- Job: close one rear corner of a robot and carry its main breaker and battery connector, with the breaker's stop button reachable from behind.
- Datum: the button's centre. Sizes run inboard and up.
- Breaker: 130 g, on the inside, with two M4 bolts 62 mm apart, level with the button. Its button has a 28 mm rim and must pass through.
- Connector: 90 g, on the inside, centred 8 mm inboard and 117 mm down, with two M4 bolts 48 mm apart.
- Frame: flat rear faces with holes for 4.8 mm tapping screws at (-33, -246), (107, -246), (-28, 67) and (27, 67).
- The battery leaves through the space beyond 160 mm inboard.
- Every millimetre of depth adds to a limited overall length.
- One a year.

Live studs and leads lie right behind this panel, and a hand hits the button from outside. Polycarbonate insulates and bends under a blow instead of breaking. At 3 mm thick it adds little to the robot's length.

It is a plain rectangle, 205 mm wide and 345 mm high, routed from sheet with 10 mm corners. It ends 132 mm inboard of the button, so the battery's way out stays free.

The button passes through a 29 mm hole, 0.5 mm clear all round its rim, so the panel cannot hold it down. Four 5.5 mm holes take the frame screws and allow for small errors in the frame. Four 4.5 mm holes take the M4 bolts of breaker and connector.

The model, in FreeCAD:

```python
"""Rear panel. Its x and y are the robot's y and z: x runs inboard, y up, and the panel's own z into the robot.

The origin is the robot's middle at floor level, so the button's centre, the brief's datum, lies at (-256.8, 345).
"""

import FreeCAD as App
import Part
from FreeCAD import Vector

SIDES = (-1, 1)  # right, left
TUBE = 25.4
HALF = TUBE / 2
CLEAR = {3: 3.4, 4: 4.5, 5: 5.5, 6: 6.6, 8: 8.5, 10: 10.5}  # bolt holes
WIDTH = 660
END_H = 38.1
BASE_TOP = 118
OUTER_Y = WIDTH / 2 - HALF
INNER_Y = OUTER_Y - 121
CHANNEL_IN, CHANNEL_OUT = INNER_Y + HALF, OUTER_Y - HALF  # the channel for wheels, chains and arm
CHANNEL_Y = (CHANNEL_IN + CHANNEL_OUT) / 2
DECK_TOP = 425
DECK_Z = DECK_TOP - HALF
PANEL_T, PANEL_EDGE_Y = 3, -125
PANEL_SCREWS = ((-290, BASE_TOP - END_H / 2), (-150, BASE_TOP - END_H / 2), (-285, DECK_Z), (-230, DECK_Z))
BREAKER = {"holes": 62, "places": ((-CHANNEL_Y, 345),)}  # on the rear panel: (y, z)
BUTTON_RIM = 28
PLUG = {"holes": 48, "places": ((-CHANNEL_Y + 8, 228),)}  # on the rear panel: (y, z)


def unit_screws(unit):
    return [(x + s * unit["holes"] / 2, y) for x, y in unit["places"] for s in SIDES]


PANEL_UNIT_SCREWS = [*unit_screws(BREAKER), *unit_screws(PLUG)]

panel = Part.makeBox(
    WIDTH / 2 + PANEL_EDGE_Y, DECK_TOP - BASE_TOP + END_H, PANEL_T, Vector(-WIDTH / 2, BASE_TOP - END_H, 0)
)
panel = panel.makeFillet(10, [e for e in panel.Edges if e.BoundBox.ZLength > PANEL_T / 2])

holes = []
for places, d in ((PANEL_SCREWS, CLEAR[5]), (PANEL_UNIT_SCREWS, CLEAR[4]), (BREAKER["places"], BUTTON_RIM + 1)):
    for x, y in places:
        holes.append(Part.makeCylinder(d / 2, PANEL_T + 2, Vector(x, y, -1)))

result = panel.cut(holes)
Part.show(result)
```
